- Holds one side of a tilting camera in a drone's nose; one outline should fit left and right. 4,000 a year.
- Datum: x = 0 at the tilt axis, positive to the tail; y = 0 at the floor's top face.
- The floor is 3 mm thick, with a slot 10.3 x 2.3 mm centred at x = -4.
- The deck is 2 mm thick, its underside at y = 30, with slots 6.3 x 2.3 mm at x = -12.6 and 8.4. Separate posts carry the deck's load.
- Those posts are 5 mm thick and stand in the plate's own plane at x = -23 and 19.
- The camera turns on an M2 side screw at y = 14.5. A second M2 screw, 5.7 mm below or 8.7 mm behind the first, locks it anywhere from level to 45° nose up.
- Set by hand. The first pieces only check fits.

The slots are 2.3 mm wide, so 2 mm sheet slides in with 0.3 mm to spare. The plate is routed, in phenolic laminate for the fit check and carbon for flight.

One 10 mm tab drops through the floor and ends flush below it. Two 6 mm tabs enter the deck and stop 0.5 mm under its top. The shoulders stand at 29.7 mm, not 30, so the deck rests on its posts. The tab roots beside the shoulders are relieved with 0.9 mm radii, or the cutter's fillets would hold the shoulders off the floor.

The foot tab lies 1.9 mm off the middle of the upper two, so the plate fits only one way round. Flat and cut straight through, it serves both sides.

Round the 2.2 mm pivot hole run two curved slots, at 5.7 and 8.7 mm radius. They sweep 72° and 87°, which covers 45° for either camera pattern. The plate spans x = -19 to 14.5 and clears the posts by 1.5 mm or more.

The part in FreeCAD (millimetres):

```python
"""Camera plate. A cheek for the camera: a pivot hole, two tilt slots, a tab into the floor and two into the deck."""

import math
import FreeCAD as App
import Part
from FreeCAD import Vector

BOTTOM_T = 3
CAMERA_T = 2
M2_CLEAR = 2.2
SLOT_W = 2  # width of the straight slot above the foot tab
RELIEF_R = 0.9
TAB_PLAY = 0.3  # takes up the sheet's thickness and the cut; the camera's screws draw the cheeks inward
POST_L = 30
CAMERA_H = POST_L - TAB_PLAY  # the posts bear the deck, not the cheeks
PIVOT_H = 14.5  # standard M2 side screw of a 28 mm camera
TOP_TABS, TOP_TAB_W, TOP_TAB_H = (-12.6, 8.4), 6, 1.8
FOOT_TAB, FOOT_TAB_W, FOOT_TAB_H = -4, 10, BOTTOM_T  # off the middle of the top tabs, so that a cheek fits one way round
TAB_LEAD = 0.5
FRONT_EDGE = [(-19, CAMERA_H, TAB_LEAD), (-16, 23.3, 8), (-10, 17.5, 4), (-9.2, 8.5, 4), (-12.3, 3, 3), (-12.3, 0, TAB_LEAD)]
REAR_EDGE = [(8, 0, TAB_LEAD), (8, 3.5, 3), (12.6, 11, 11), (11.2, 19, 12), (9.8, 22.8, 1.5), (14.5, 27, 2), (14.5, CAMERA_H, TAB_LEAD)]
SADDLE = [(TOP_TABS[1] - TOP_TAB_W / 2, 28, 3), (2, 23.5, 3), (-2.8, 22.7, 6), (-7, 21.2, 1.2), (TOP_TABS[0] + TOP_TAB_W / 2, 26, 6)]
TILT_SLOTS = [(5.7, 200, 72), (8.7, -45, 87)]  # radius, start angle, sweep
FOOT_SLOT_X, FOOT_SLOT_H, FOOT_SLOT_L = -1.8, 3.6, 10


def outline(corners):
    """A face through corners (x, y) or (x, y, radius); the edge bows through a point that is marked (x, y, "arc")."""
    points = [Vector(c[0], c[1], 0) for c in corners]
    bends = []  # start, middle and end of the arc at each corner
    for corner, before, here, after in zip(corners, points[-1:] + points[:-1], points, points[1:] + points[:1]):
        if len(corner) == 2:
            bends.append((here, None, here))
        elif corner[2] == "arc":
            bends.append((before, here, after))
        else:
            radius = corner[2]
            back = (before - here).normalize()
            ahead = (after - here).normalize()
            half = back.getAngle(ahead) / 2
            reach = radius / math.tan(half)
            inward = (back + ahead).normalize()
            middle = here + inward * (radius / math.sin(half) - radius)
            bends.append((here + back * reach, middle, here + ahead * reach))
    edges = []
    for previous, (start, middle, end) in zip(bends[-1:] + bends[:-1], bends):
        if previous[2].distanceToPoint(start) > 1e-6:
            edges.append(Part.LineSegment(previous[2], start).toShape())
        if middle is not None:
            edges.append(Part.Arc(start, middle, end).toShape())
    return Part.Face(Part.Wire(edges))


def tab(x, width, root, height):
    """Corners of a tab, anticlockwise, with rounded tips that lead it into its slot and a round relief beside each root."""
    way = math.copysign(width / 2, height)
    relief = math.copysign(RELIEF_R, height)
    return [
        (x + way + 2 * relief, root),
        (x + way + relief, root - relief, "arc"),
        (x + way, root),
        (x + way, root + height, TAB_LEAD),
        (x - way, root + height, TAB_LEAD),
        (x - way, root),
        (x - way - relief, root - relief, "arc"),
        (x - way - 2 * relief, root),
    ]


def tilt_slot(radius, start, sweep):
    """Corners of a round-ended slot that runs about the pivot."""
    half = M2_CLEAR / 2
    middle, end = start + sweep / 2, start + sweep

    def at(r, angle, past=0):
        a = math.radians(angle)
        return (r * math.cos(a) - past * math.sin(a), PIVOT_H + r * math.sin(a) + past * math.cos(a))

    return [
        at(radius + half, start),
        (*at(radius + half, middle), "arc"),
        at(radius + half, end),
        (*at(radius, end, half), "arc"),
        at(radius - half, end),
        (*at(radius - half, middle), "arc"),
        at(radius - half, start),
        (*at(radius, start, -half), "arc"),
    ]


foot = tab(FOOT_TAB, FOOT_TAB_W, 0, -FOOT_TAB_H)
front_tab, rear_tab = (tab(x, TOP_TAB_W, CAMERA_H, TOP_TAB_H) for x in TOP_TABS)
thickness = Vector(0, 0, CAMERA_T)
plate = outline([*foot, *REAR_EDGE, *rear_tab[:5], *SADDLE, *front_tab[3:], *FRONT_EDGE]).extrude(thickness)

holes = [Part.makeCylinder(M2_CLEAR / 2, CAMERA_T, Vector(0, PIVOT_H, 0))]
for radius, start, sweep in TILT_SLOTS:
    holes.append(outline(tilt_slot(radius, start, sweep)).extrude(thickness))

end_r = SLOT_W / 2
left, right = FOOT_SLOT_X - FOOT_SLOT_L / 2, FOOT_SLOT_X + FOOT_SLOT_L / 2
foot_slot = outline([
    (left + end_r, FOOT_SLOT_H - end_r),
    (right - end_r, FOOT_SLOT_H - end_r),
    (right, FOOT_SLOT_H, "arc"),
    (right - end_r, FOOT_SLOT_H + end_r),
    (left + end_r, FOOT_SLOT_H + end_r),
    (left, FOOT_SLOT_H, "arc"),
])
holes.append(foot_slot.extrude(thickness))

result = plate.cut(holes)
Part.show(result)
```
